- The part closes an upright inside corner where a bracket leaves a wider column, so that dirt and hands stay out.
- Corner: two steel faces at 90°. The opening reaches 145 mm from the corner along each.
- Above and below: triangular steel plates, 299.5 mm apart, with their long edges across the opening. The part is welded to these.
- It must not stand out beyond those long edges.
- Load: none from the machine. A fitter may lean on it with 1 kN.
- Surrounding plate is 10 mm thick and painted.
- 60 a year.

A flat plate across the corner does the job, cut by laser from the same 10 mm S235 as the plates around it. Its height, 299.5 mm, fills the space between the two triangles.

The width follows from square-cut edges. The opening is 145 × √2 = 205 mm wide at its front, and 10 mm further in it narrows by 10 mm at each side. A 185 mm plate therefore touches both walls with its inner edges while its outer face lies level with the triangles. An open 45° groove is left along each side, with no bevelling.

With 1 kN at mid-height, the moment is 75 N m and the stress 24 MPa.

The model, in FreeCAD:

```python
"""Wing plate, lying flat: x runs across the opening, y along the height, and z from the outer face in toward the corner.

So length is the plate's width, and width is its height.
"""

import math
import FreeCAD as App
import Part
from FreeCAD import Vector

FACING = 2  # milled off the bracket's front plate after welding
COLUMN_W = 560
COLUMN_TOP = 1990
PLATE = 10
TILT = 35  # degrees by which the bracket's front plate looks down
FACE_X, FACE_Z, FACE_W, FACE_H, FACE_T, AXIS_UP = 1316, 1772, 270, 280, 25 - FACING, 25
FACE_LOW = -FACE_H / 2 - AXIS_UP
TURN = App.Rotation(Vector(0, 1, 0), TILT)
BASE = App.Placement(Vector(FACE_X, 0, FACE_Z) + TURN.multVec(Vector(0, 0, AXIS_UP)), TURN)  # x points square out of that front plate
BELLY = BASE.multVec(Vector(-FACE_T, 0, FACE_LOW))
WING = (COLUMN_W - FACE_W) / 2
length = round(WING * math.sqrt(2)) - 2 * PLATE
width = round(COLUMN_TOP - BELLY.z, 1) - 2 * PLATE
thickness = PLATE

result = Part.makeBox(length, width, thickness, Vector(-length / 2, -width / 2, 0))
Part.show(result)
```
